A robot's upper arm swings in a fork. One side of the fork must come off so that the arm can be put in; this is that side.

Origin: the swing axis and the fork's middle plane. Positions are (forward, up) in mm.

- Joint face on the fork body, 45 out: M5 threads at (58, −103), (63, −130), (26, −131), (−46, −131.5); 4 mm pins at (44, −131), (−10, −111).
- The body has a milled step 139 below the axis, arched at radius 13 over (0, −133.5) and (−25, −133.5).
- Bearing 80 × 100 × 10, from 56 to 66 out; its outer ring must slide. Radial load about 1 kN.
- The arm's end face turns 54 out. Its flare, 54 out at 65 from the axis and 67 out at 120, sweeps the inner edges from −122° to +124.5°, counted from upright, forward positive.
- Wires enter at (25, −108) and leave through the bearing. They are tied to a mount on an M3 screw at (14, −73), 63 out. An M4 earth screw at (−16, −89), 65 out, holds a ring terminal.
- A cover closes the wire way, 75 out and down to 118 below the axis, on M3 screws at (19, 53), (−46, 32), (56, −5), (−45, −40), (51, −77), (−32, −102).
- 50 a year.

The cheek is a bearing carrier and a cable duct in one curved shell. It is sand-cast in A356 and heat-treated to T6. The joint face lies down on a core that forms the inner side and the wire way, and the walls are about 6 mm.

The bearing seat is bored to 100.02 mm, with 0.3 mm of end room behind the ring, so the ring can slide. The bearing also centres the cheek. The pin holes are therefore 4.1 mm and only stop it from turning.

As-cast faces scatter by half a millimetre, so the faces that meet the body are milled. The joint face has 2 mm of stock, and the foot is cut from both sides to leave a 0.5 mm seam over the step. The inner face stands 1.5 mm from the arm's end. Along the flare's whole sweep the inner edge is scalloped away. The four M5 heads are sunk from outside, under or below the cover.

The model, in CadQuery:

```python
"""Shoulder cheek. x runs forward and z up, from 345 below the swing axis (J2). y = 0 is the fork's middle plane, and this side lies at negative y."""

import math
import cadquery as cq


def grid(us, vs):
    return [(u, v) for u in us for v in vs]


def both(size):
    return -size, size


def oblong(u0, u1, v0, v1, r):
    return [(u1 - r, v0 + r, r), (u1 - r, v1 - r, r), (u0 + r, v1 - r, r), (u0 + r, v0 + r, r)]


J2_HEIGHT = 345
J2_RANGE = both(120)
J2_AT = (0, J2_HEIGHT)
DRAFT = 1.5  # degrees; every casting draws along y
STOCK = 2  # on cast faces that are machined; every casting is heat-treated to T6 before it is cut
LEAD_IN = 0.5
BEARING_PLAY = 0.02  # every outer ring slides in its seat (G7)
FLOAT = 0.3  # end play of the bearing: the arm is located along its axis on the fork's other side
CHEEK_SEAM = 0.5  # between the milled foot of each screwed-on cheek and the milled step below it
PITCH = {2.5: 0.45, 3: 0.5, 4: 0.7, 5: 0.8, 6: 1, 8: 1.25, 10: 1.5, 12: 1.75, 20: 1.5}
TAP_DRILL = {2.5: 2.05, 3: 2.5, 4: 3.3, 5: 4.2, 6: 5, 8: 6.8, 10: 8.5, 12: 10.2, 20: 18.5}
CLEARANCE = {2.5: 2.9, 3: 3.4, 4: 4.5, 5: 5.5, 6: 6.6, 8: 9}
COUNTERBORE = {3: 6.5, 4: 8, 5: 9.5, 6: 11, 8: 14.5}
J2_END, J2_STROKE = J2_RANGE[1] + 0.5, 4  # the angle at which the arm meets its stop, and how far the stop gives, in degrees
J2_SADDLE = -122  # rearward, the arm's back comes down on the floor of the fork here
SHOULDER_ROWS = [(178, -87.5, 87.5, 87.5, 87.5, 2, 2), (196, -87, 87.5, 88, 88, 2, 2), (209, -69, 87.5, 88, 89, 2.7, 2), (222, -53, 87, 88, 90, 3.6, 2), (238, -47, 86, 89, 91, 4, 2.1),
                 (254, -46, 80, 89, 92, 4, 2.5), (270, -47, 74, 90, 94, 4, 3.1), (295, -54, 72, 91, 96, 4.6, 4.2), (322, -65, 70, 92, 98, 6.4, 6.2), (J2_HEIGHT, -68, 68, 92, 99, 8, 8)]
SHOULDER_WALL = 6
SHOULDER_GAP, SHOULDER_SPLIT, SHOULDER_COVER_FACE, CHEEK_FLOOR = 55.5, -45, -75, -62
SADDLE_SLOPE, SADDLE_LEVEL = 30, 220  # the floor of the fork falls to the rear, so that the arm can lean back
BROW_SLOPE, BROW_LEVEL = -22, 259
PAD_HOLES = grid((0, -25), [J2_HEIGHT - 133.5])
CHEEK_FOOT, CHEEK_FOOT_HALF = 206, -65  # its foot is milled from both sides, as far as this level
CHEEK_OUTLINE = [(100, CHEEK_FOOT + 12, 12), (100, 420, 12), (-100, 420, 12), (-100, CHEEK_FOOT + 12, 12), (-47, CHEEK_FOOT + 8.5, 8.5), (*PAD_HOLES[1], -13), (*PAD_HOLES[0], -13), (22, CHEEK_FOOT + 8.5, 8.5)]
CHEEK_SCREWS, CHEEK_PINS, CHEEK_SEAT = [(58, 242), (63, 215), (26, 214), (-46, 213.5)], [(44, 214), (-10, 234)], -52
CHEEK_WINDOW = oblong(4, 46, 226, 249, 11)
SHOULDER_COVER_SCREWS = [(19, 398), (-46, 377), (56, 340), (-45, 305), (51, 268), (-32, 243)]
SHOULDER_COVER_FOOT = 227
J2_BEARING = (80, 100, 10)
J2_BEARING_AT = -56
CHEEK_MOUNT, CHEEK_EARTH, CHEEK_EARTH_SEAT = (14, 272), (-16, 256), -65


def side(level):
    """The side view, x by z, at this level of y."""
    return cq.Workplane("XZ", origin=(0, level, 0))


def outline(plane, circles, inset=0.0):
    """The closed wire round the circles, moved inward by the inset."""
    circles = [(u, v, r - inset) for u, v, r in circles]
    normals = [math.atan2(b[1] - a[1], b[0] - a[0]) - math.acos((a[2] - b[2]) / math.dist(a[:2], b[:2])) for a, b in zip(circles, circles[1:] + circles[:1])]
    on = lambda c, angle: (c[0] + c[2] * math.cos(angle), c[1] + c[2] * math.sin(angle))
    wire = plane.moveTo(*on(circles[0], normals[-1]))
    for k, c in enumerate(circles):
        start, end = normals[k - 1], normals[k]
        turn = (end - start) % math.tau if c[2] > 0 else -((start - end) % math.tau)
        wire = wire.threePointArc(on(c, start + turn / 2), on(c, end)).lineTo(*on(circles[(k + 1) % len(circles)], end))
    return wire.close()


def prism(circles, start, end):
    return outline(side(start), circles).extrude(start - end)


def rods(spots, d, start, end):
    return side(start).pushPoints(spots).circle(d / 2).extrude(start - end)


def tapered(circles, start, end, inset=0.0, angle=DRAFT):
    """A prism that narrows from start to end by its draft."""
    lean = abs(end - start) * math.tan(math.radians(angle))
    wires = [outline(side(start), circles, inset).val(), outline(side(end), circles, inset + lean).val()]
    return cq.Workplane(obj=cq.Solid.makeLoft(wires, True))


def quarter(z, size, reach_y, fullness):
    """A quarter of a link's section, from the parting to the middle of its side; it leans in by the draft."""
    lean = math.copysign(math.tan(math.radians(DRAFT)) * abs(reach_y), size) * min(fullness - 2, 1)
    points = []
    for k in range(11):
        c, s = math.cos(k * math.pi / 20), math.sin(k * math.pi / 20)
        reach = (abs(c) ** fullness + s ** fullness) ** (-1 / fullness)
        points.append(cq.Vector((size - lean * s * reach) * c * reach, reach_y * s * reach, z))
    ways = [cq.Vector(-lean, reach_y, 0) * (math.pi / 20), cq.Vector(-size * math.pi / 20, 0, 0)]
    return cq.Edge.makeSpline(points, tangents=ways, parameters=list(range(11)), scale=False)


def evenly(rows, count):
    """Rows at even steps, on curves that pass through the given ones without overshoot and run out level at both ends."""
    rates = [[(v - u) / (b[0] - a[0]) for u, v in zip(a, b)] for a, b in zip(rows, rows[1:])]
    level = [1] + [0] * (len(rows[0]) - 1)
    slopes = [level, *([2 * p * q / (p + q) if p * q > 0 else 0 for p, q in zip(a, b)] for a, b in zip(rates, rates[1:])), level]
    out = []
    for i in range(count):
        s = rows[0][0] + (rows[-1][0] - rows[0][0]) * i / (count - 1)
        k = max(j for j in range(len(rows) - 1) if rows[j][0] <= s)
        h = rows[k + 1][0] - rows[k][0]
        t = (s - rows[k][0]) / h
        out.append([(1 + 2 * t) * (1 - t) ** 2 * a + t * (1 - t) ** 2 * h * p + t * t * (3 - 2 * t) * b + t * t * (t - 1) * h * q for a, b, p, q in zip(rows[k], rows[k + 1], slopes[k], slopes[k + 1])])
    return out


def shoulder_skin(wall=0.0):
    """A smooth link lofted through its rows. The section at the head is swung about the joint's axis to close it. With a wall: the room inside."""
    sections = []
    for z, low, high, left, right, n_low, n_high in evenly(SHOULDER_ROWS, 22):
        sections.append([quarter(z, size, y, n) for size, n in ((high - wall, n_high), (low + wall, n_low)) for y in (left - wall, wall - right)])
    trunk = cq.Solid.makeLoft([cq.Wire.assembleEdges([q[0], q[2], q[3], q[1]]) for q in sections])
    front_left, front_right = sections[-1][:2]
    middle = cq.Edge.makeLine(front_left.endPoint(), front_right.endPoint())
    profile = cq.Wire.assembleEdges([front_left, middle, front_right])
    crown = cq.Solid.revolve(profile, [], 180, cq.Vector(0, 0, J2_HEIGHT), cq.Vector(0, -1, J2_HEIGHT))
    faces = cq.Workplane(obj=trunk).faces("not >Z").vals() + [f for f in crown.Faces() if f.geomType() != "PLANE"]
    return cq.Workplane(obj=cq.Solid.makeSolid(cq.Shell.makeShell(faces)).fix())


def trough(slope, level, half, r):
    """A part of the room between the cheeks; its floor rises to the front by the slope."""
    along = (math.cos(math.radians(slope)), 0, math.sin(math.radians(slope)))
    plane = cq.Workplane(cq.Plane(origin=(0, 0, 0), xDir=(0, 1, 0), normal=along)).workplane(offset=-260)
    return outline(plane, oblong(-half, half, level, level + 260, r)).extrude(620)


def arm_reliefs(grow=0.0):
    """Scallops on the cheeks' inner edges: the way of the upper arm's flare from one end of J2 to the other, with room for the scatter of both castings."""
    low, high = 60, 108 + grow
    flare = cq.Workplane(obj=cq.Solid.makeLoft([
        outline(cq.Workplane("XY", origin=(0, 0, low)), oblong(-74.5, 37, *both(54.5), 9), -grow).val(),
        outline(cq.Workplane("XY", origin=(0, 0, high)), oblong(-74.5, 21, *both(66), 9), -1.25 * grow).val(),
    ], True))
    start, end = J2_SADDLE, J2_END + J2_STROKE
    axis = (0, 0, 0), (0, 1, 0)
    rear = flare.intersect(cq.Workplane("XY", origin=(-99, -200, 0)).box(99, 400, 200, centered=False))
    front = flare.intersect(cq.Workplane("XY", origin=(0, -200, 0)).box(99, 400, 200, centered=False))
    a, b = 54.5 + grow, 66 + 1.25 * grow
    between = (
        cq.Workplane("YZ")
        .polyline([(-a, low), (a, low), (b, high), (-b, high)])
        .close()
        .revolve(end - start, (0, 0, 0), (1, 0, 0))
    )
    return (
        rear.rotate(*axis, start)
        .union(between.rotate(*axis, start))
        .union(front.rotate(*axis, end))
        .translate((0, 0, J2_HEIGHT))
    )


def shoulder_cheek_outside():
    return (
        shoulder_skin()
        .intersect(tapered(CHEEK_OUTLINE, SHOULDER_SPLIT + STOCK, -110, -STOCK, 1))
        .cut(tapered(oblong(-110, 110, SHOULDER_COVER_FOOT + 1, 440, 5), -110, SHOULDER_COVER_FACE - STOCK))
    )


def wire_way():
    """The wire way from the foot to the bearing"""
    foot = SHOULDER_COVER_FOOT + 6
    return (
        shoulder_skin(SHOULDER_WALL)
        .intersect(cq.Workplane("XY", origin=(-200, -90, foot)).box(400, CHEEK_FLOOR + 90, 330 - foot, centered=False))
        .cut(arm_reliefs(SHOULDER_WALL - 1.5))
        .cut(rods([J2_AT], J2_BEARING[1] + 12, -50, -69))
        .union(rods([J2_AT], J2_BEARING[1] + 10, -69, -90))
        .cut(rods(SHOULDER_COVER_SCREWS, 12, -50, -99))
        .cut(rods([CHEEK_MOUNT], 18, -50, CHEEK_FLOOR - 2.5))
        .cut(rods([CHEEK_EARTH], 12, -50, CHEEK_EARTH_SEAT - STOCK))
        .union(prism(CHEEK_WINDOW, -35, -70))
        .union(rods([J2_AT], J2_BEARING[1] - 10, -50, -80))
    )


def under_cheek():
    """The room under the cheek's foot, which follows the arched step of the body."""
    band = oblong(-100, 110, CHEEK_FOOT - 17, CHEEK_FOOT + CHEEK_SEAM, 8.5)
    return [*band[:2], *((x, z, CHEEK_SEAM - r) for x, z, r in reversed(CHEEK_OUTLINE[4:])), *band[2:]]


def facing_cut(x, z, level, way):
    return prism(oblong(*x, *z, 10.5), level + way * 30, level)


def bored(spots, d, top, floor, drill, end):
    """Holes with the drill that goes before a tap or reamer: its diameter and the level where its full diameter ends."""
    tip = end + math.copysign(drill / 2 * math.tan(math.radians(20)), end - floor)
    hole = (
        cq.Workplane("XY")
        .polyline([(0, top), (d / 2, top), (d / 2, floor), (drill / 2, floor), (drill / 2, end), (0, tip)])
        .close()
        .revolve(360, (0, 0, 0), (0, 1, 0))
        .val()
    )
    return cq.Workplane("XY").newObject([hole.translate(cq.Vector(x, 0, z)) for x, z in spots])


def tapped(spots, d, top, floor):
    return bored(spots, d, top, floor, TAP_DRILL[d], floor + math.copysign(2 * PITCH[d], floor - top))


def bearing_seat(d, top, floor):
    """Bored to a close fit, with a lead-in at its top"""
    r = d / 2
    return (
        cq.Workplane("XY", origin=(0, 0, J2_HEIGHT))
        .polyline([(0, top), (r + LEAD_IN, top), (r, top - LEAD_IN), (r, floor), (0, floor)])
        .close()
        .revolve(360, (0, 0, 0), (0, 1, 0))
    )


REAR_SEAT = [(CHEEK_SCREWS[-1][0] - back, CHEEK_SCREWS[-1][1] + back / 2, COUNTERBORE[5] / 2) for back in (0, 14)]

SHOULDER_CHEEK_CUTS = [
    # the fork's gap: a trough that falls to the rear, and one that falls to the front
    trough(SADDLE_SLOPE, SADDLE_LEVEL, SHOULDER_GAP, 13),
    trough(BROW_SLOPE, BROW_LEVEL, SHOULDER_GAP - 0.4, 42),
    arm_reliefs(),
    wire_way(),
    # joint face
    facing_cut(both(95), (195, 330), SHOULDER_SPLIT, 1),
    # foot, inner half and outer half
    prism(under_cheek(), SHOULDER_SPLIT + 1, CHEEK_FOOT_HALF - 0.5),
    prism(under_cheek(), -99, CHEEK_FOOT_HALF + 0.5),
    # J2 bearing seat and bearing shoulder
    bearing_seat(J2_BEARING[1] + BEARING_PLAY, -SHOULDER_GAP, J2_BEARING_AT - J2_BEARING[2] - FLOAT),
    rods([J2_AT], J2_BEARING[1] - 6, J2_BEARING_AT - J2_BEARING[2] + 1, -70),
    # screw holes
    rods(CHEEK_SCREWS, CLEARANCE[5], SHOULDER_SPLIT, CHEEK_SEAT - 1),
    # pin holes
    bored(CHEEK_PINS, 4.1, SHOULDER_SPLIT, SHOULDER_SPLIT - 7, 3.9, SHOULDER_SPLIT - 8),  # the bearing centres the cheek, and the pins only clock it
    # cover face
    facing_cut(both(95), (SHOULDER_COVER_FOOT, 425), SHOULDER_COVER_FACE, -1),
    # screw seats
    rods(CHEEK_SCREWS[:-1], COUNTERBORE[5], -90, CHEEK_SEAT),
    prism(REAR_SEAT, -90, CHEEK_SEAT),
    # cover threads
    tapped(SHOULDER_COVER_SCREWS, 3, SHOULDER_COVER_FACE, SHOULDER_COVER_FACE + 7),
    # tie mount seat and thread
    rods([CHEEK_MOUNT], 20, CHEEK_FLOOR - 4, CHEEK_FLOOR - 1),
    tapped([CHEEK_MOUNT], 3, CHEEK_FLOOR - 1, CHEEK_FLOOR + 4),
    # earth seat and thread
    rods([CHEEK_EARTH], 20, CHEEK_EARTH_SEAT - 3, CHEEK_EARTH_SEAT),
    tapped([CHEEK_EARTH], 4, CHEEK_EARTH_SEAT, CHEEK_EARTH_SEAT + 6.2),
]

cheek = shoulder_cheek_outside()
for tool in SHOULDER_CHEEK_CUTS:
    cheek = cheek.cut(tool, clean=False)

result = cheek
```
